An event camera hangs under the sensor tray of a small quadcopter and looks straight down. It needs a case that holds it and covers its board. The datum is the tray's flat underside, at the middle of the case.

- The tray takes four M2 screws from below, on 41 x 56 mm, and has a 30 x 52 mm window over the middle of the case.
- Camera board: 40 x 48 x 1.6 mm, holes on 32 x 40 mm for 2.2 mm tapping screws. Below it are a 16 mm square lens holder, 3.5 mm high, and a lens 16 mm across that ends 16 mm under the board.
- On top, a USB plug 11 mm wide and 7.6 mm high, centred 1.5 mm above the board, leaves toward -y at x = 4. Trigger pins on the -x edge, also on top, 1 mm high and from y = -16 to 4, must stay within reach.
- The floor is 38.5 mm below the tray; keep the lens 10 mm off it.
- Accelerations: 60 m/s² vertical, 37 m/s² sideways.
- Make five a year.

The USB plug and the lens holder set the height. Bosses 4.4 mm high lift the board so that the 3.5 mm lens holder clears the floor of the case. The plug then tops out at 13.3 mm, and a 15 mm case leaves 1.7 mm under the tray. The lens ends 13.9 mm above the ground.

The tray covers the top, except at its window, so the case is an open box of 49 x 64 mm with 2 mm walls. It is printed in PETG, standing on its floor. The lens passes a 19 mm hole with 1.5 mm to spare all round.

Four 6.5 mm posts carry the M2 screws up to the tray, with their heads sunk 2 mm. The bosses have 1.9 mm pilot holes for the tapping screws. A 19 mm wide port, open at the top, lets the plug in. A 26 x 3.2 mm slot reaches the trigger pins. It starts level with the board's top and runs from 8 to 11.2 mm: centred on the board's edge, it would end 8.8 mm up and leave only 0.8 mm open to the pins, too little for a plug.

CAD program (CadQuery, mm):

```python
"""Camera case. z = 0 is its underside, 15 below the tray's; z points up."""

import cadquery as cq

UP = (True, True, False)
LEAD_IN = 0.4
M2_CLEAR = 2.4
TAPPING_PILOT = 1.9
CASE_W = 49
CASE_L = 64
CASE_H = 15
CASE_WALL = 2
CASE_R = 3
CASE_SCREWS, CASE_POST_D, CASE_BORE, CASE_BORE_H = (41, 56), 6.5, 4.2, 2
CASE_SLOT, CASE_SLOT_Y, CASE_SLOT_Z = (26, 3.2), -8, 9.6
CASE_PORT_W, CASE_PORT_X, CASE_PORT_Z = 19, 7, 4
EVENT_HOLES = (32, 40)
EVENT_Z = 6.4
EVENT_BOSS_D = 5.5
EVENT_LENS_D = 16

floor = cq.Workplane("XY", origin=(0, 0, CASE_WALL))
posts = floor.rarray(*CASE_SCREWS, 2, 2).circle(CASE_POST_D / 2).extrude(CASE_H)
pocket = (
    floor.box(CASE_W - 2 * CASE_WALL, CASE_L - 2 * CASE_WALL, CASE_H, centered=UP)
    .edges("|Z")
    .fillet(CASE_R - CASE_WALL)
    .cut(posts)
)
bosses = floor.rarray(*EVENT_HOLES, 2, 2).circle(EVENT_BOSS_D / 2).extrude(EVENT_Z - CASE_WALL)

slot = cq.Workplane("XY", origin=(-CASE_W / 2, CASE_SLOT_Y, CASE_SLOT_Z)).box(3 * CASE_WALL, *CASE_SLOT)
port = cq.Workplane("XY", origin=(CASE_PORT_X, -CASE_L / 2, CASE_PORT_Z)).box(
    CASE_PORT_W, 3 * CASE_WALL, CASE_H, centered=UP
)

case = (
    cq.Workplane("XY")
    .box(CASE_W, CASE_L, CASE_H, centered=UP)
    .edges("|Z")
    .fillet(CASE_R)
    .faces("<Z")
    .chamfer(LEAD_IN)
    .cut(pocket)
    .union(bosses)
    .faces("<Z")
    .workplane(origin=(0, 0, 0))
    .rarray(*EVENT_HOLES, 2, 2)
    .hole(TAPPING_PILOT)
    .rarray(*CASE_SCREWS, 2, 2)
    .cboreHole(M2_CLEAR, CASE_BORE, CASE_BORE_H)
    .pushPoints([(0, 0)])
    .hole(EVENT_LENS_D + 3)
    .cut(slot)  # reaches the camera's trigger pins, from the board's top up
    .cut(port)
)

result = case
```
